Please design the cross beam that carries the alternator's end of a diesel generator set. It spans two skid rails whose faces are 810 apart. Measure from the middle of its top face, which lies level with the deck.

- Two rubber mounts stand on it, 180 to each side. Each is 77 across, with two M8 holes 104 apart in ears of 12 radius, and may be turned to any angle. Each puts down up to 200 kg, plus jolts on the lorry.
- On one side a cabinet's stand rests on the beam from 240 to 380. On the other a switch post, 80 across the beam, stands at 325 to 353.
- Lengthwise of the set, the deck's end joins the beam at 55 one way. The tank's feet leave 58 the other way.
- A fork tube passes 100 below the top.

It lives outdoors under a canopy. We build 400 sets a year.

Two mounts of up to 200 kg each stand 225 from the rails. A channel with its legs down gives them a flat top and puts depth under the load. It is laser-cut and folded from 4.76 mm S235, 810 long, and welds between the rails.

It is 110 wide, which leaves 90 flat between the bends for the 77 mm mounts and the 80 mm post. The legs are 60 deep and stay 40 above the fork tube.

Taking the ends as merely resting, 1,960 N x 225 mm is 441 N·m. Over about 8.5 cm³ at a bolt hole, that is 52 MPa. S235 yields at 235, so there is a factor of four for jolts.

Each mount's pair of 9 mm holes is turned 30 degrees off the beam's length. Square across, the ears would reach 64 from the mount's middle, past the beam's edge at 55. Straight along, they would reach 244 and meet the cabinet's stand.

The part in build123d (millimetres):

```python
"""Alternator bearer, built face down: its top face lies on z = 0 and its legs point to +z."""

import math
from build123d import *

BEARER_T, BEARER_R = 4.76, 5
CLEAR = {4: 4.5, 5: 5.5, 6: 6.6, 8: 9, 10: 11, 12: 13.5}
WIDTH = 900
HALF = WIDTH / 2
RAIL_W = 45
WEB_Y = HALF - RAIL_W
BEARER_W, BEARER_H = 110, 60
MOUNT_Y = (180, 255)  # under the alternator and under the engine
MOUNT_PITCH = 104
MOUNT_SKEW = 60
CUT = Mode.SUBTRACT
X, Y, Z = Vector(1, 0, 0), Vector(0, 1, 0), Vector(0, 0, 1)
ALL = (-3000, 3000)


def circle_of(diameter, count, start=0):
    return [(diameter / 2 * math.cos(a), diameter / 2 * math.sin(a)) for a in (math.radians(start + 360 * k / count) for k in range(count))]


def about(middle, size):
    return middle - size / 2, middle + size / 2


def rods(points, d, span, along="Z", mode=Mode.ADD):
    """Cylinders along an axis; the points give the other two coordinates in x, y, z order."""
    k = "XYZ".index(along)
    low, high = sorted(span)
    add([Solid.make_cylinder(d / 2, high - low, Plane(origin=(*p[:k], low, *p[k:]), z_dir=(X, Y, Z)[k])) for p in points], mode=mode)


def holes(points, d, span=ALL, along="Z"):
    rods(points, d, span, along, CUT)


def prism(sketch, span, along="Z", mode=Mode.ADD):
    """A sketch of the other two coordinates, extruded along an axis."""
    plane = {"X": Plane.YZ.offset(span[0]), "Y": Plane.XZ.offset(-span[0]), "Z": Plane.XY.offset(span[0])}[along]
    add([Solid.extrude(face, (X, Y, Z)["XYZ".index(along)] * (span[1] - span[0])) for face in (plane * sketch).faces()], mode=mode)


def fold(points, t, r, span, along):
    """Bent sheet. The points follow one face and the metal lies to their left; r is the inside radius, or one for each bend."""
    path = [Vector(p) for p in points]
    lefts = [Z.cross(b - a).normalized() for a, b in zip(path, path[1:])]
    mitres = [lefts[0], *((a + b) / (1 + a.dot(b)) for a, b in zip(lefts, lefts[1:])), lefts[-1]]
    other = [p + m * t for p, m in zip(path, mitres)]
    with BuildSketch() as section:
        Polygon(*path, *other[::-1], align=None)
        for k in range(1, len(path) - 1):
            radius = r[k - 1] if isinstance(r, list) else r
            outer, inner = (path[k], other[k]) if lefts[k - 1].cross(lefts[k]).Z > 0 else (other[k], path[k])
            fillet(section.vertices().sort_by_distance(outer)[0], radius + t)
            fillet(section.vertices().sort_by_distance(inner)[0], radius)
    prism(section.sketch, span, along)


def trough(width, depth):
    return [(-width / 2, depth), (-width / 2, 0), (width / 2, 0), (width / 2, depth)]


MOUNT_BOLTS = circle_of(MOUNT_PITCH, 2, MOUNT_SKEW)
mount_y = MOUNT_Y[0]

with BuildPart() as part:
    fold(trough(BEARER_W, BEARER_H), BEARER_T, BEARER_R, about(0, 2 * WEB_Y), "Y")
    holes([(u, y - v) for y in (-mount_y, mount_y) for u, v in MOUNT_BOLTS], CLEAR[8])

result = part.part
```
